Each finger joint of a motorised prosthetic hand needs an axle, 300 a year in all. Measured from the joint's middle, the moving link's two cheeks run from 5.9 to 7.5 mm on either side, with 3.00 mm reamed bores; one cheek has a recess 4.1 mm wide and 0.6 mm deep in its outer face. The fixed link carries two bushes of 3.00 mm bore, from 1.3 to 5.8 mm each side, and a free pulley 2.4 mm wide sits in the middle. The axle turns with the moving link through up to 110°. The tendon on the pulley can pull 180 N, which at full bend puts 295 N on the axle. Nothing may stand out on the recessed side, and the joint must come apart for service in dry indoor use.

The axle has to run in bushes, carry a pulley and come out again, so it is a plain pin with a head at one end and a thread in the other. It is turned from stainless 303 bar, which cuts cleanly and needs no plating indoors.

The shank is 2.96 mm, for 0.04 mm of play in the 3.00 mm bores. The 4 mm head is 0.6 mm thick and fills the recess flush. The pin is 15 mm long, equal to the link's width, and its far end is tapped M2 for a screw whose head overlaps the bore and keeps the pin in.

The tapping drill ends about 5.7 mm deep, short of the pulley, which starts at 6.3 mm. The shear planes beside the pulley are solid: 295 N over two sections of 6.9 mm² is 21 MPa. The hollow section at the cheek carries 90 N on 3.7 mm², or 24 MPa. A chamfer on the tapped end leads the pin through the pulley and bushes.

CAD program (CadQuery, mm):

```python
"""Joint pin.

Origin on the head's outer face, 7.5 mm from the joint's middle; Z runs along the pin to the tapped end.
"""

import cadquery as cq

PITCH = 0.4
LINK_W = 15
PIN_D, PIN_PLAY, PIN_HEAD_D, PIN_HEAD_T = 3, 0.04, 4, 0.6
TAP_D, TAP_DEPTH = 2, 4.6

# Diameter and depth of the drill that goes before a tap
d, depth = TAP_D - PITCH, TAP_DEPTH + 2 * PITCH
tip = 0.18 * d

PIN_PROFILE = [
    (0, 0),
    (PIN_HEAD_D / 2, 0),
    (PIN_HEAD_D / 2, PIN_HEAD_T),
    ((PIN_D - PIN_PLAY) / 2, PIN_HEAD_T),
    ((PIN_D - PIN_PLAY) / 2, LINK_W - 0.3),
    ((PIN_D - 0.3) / 2, LINK_W),
    (0, LINK_W),
]
BORE_PROFILE = [
    (0, LINK_W),
    (TAP_D / 2, LINK_W),
    (TAP_D / 2, LINK_W - TAP_DEPTH),
    (d / 2, LINK_W - TAP_DEPTH),
    (d / 2, LINK_W - depth),
    (0, LINK_W - depth - tip),
]

piece = cq.Workplane("XZ").polyline(PIN_PROFILE).close().revolve(360, (0, 0), (0, 1))
bore = cq.Workplane("XZ").polyline(BORE_PROFILE).close().revolve(360, (0, 0), (0, 1))

result = piece.cut(bore)
```
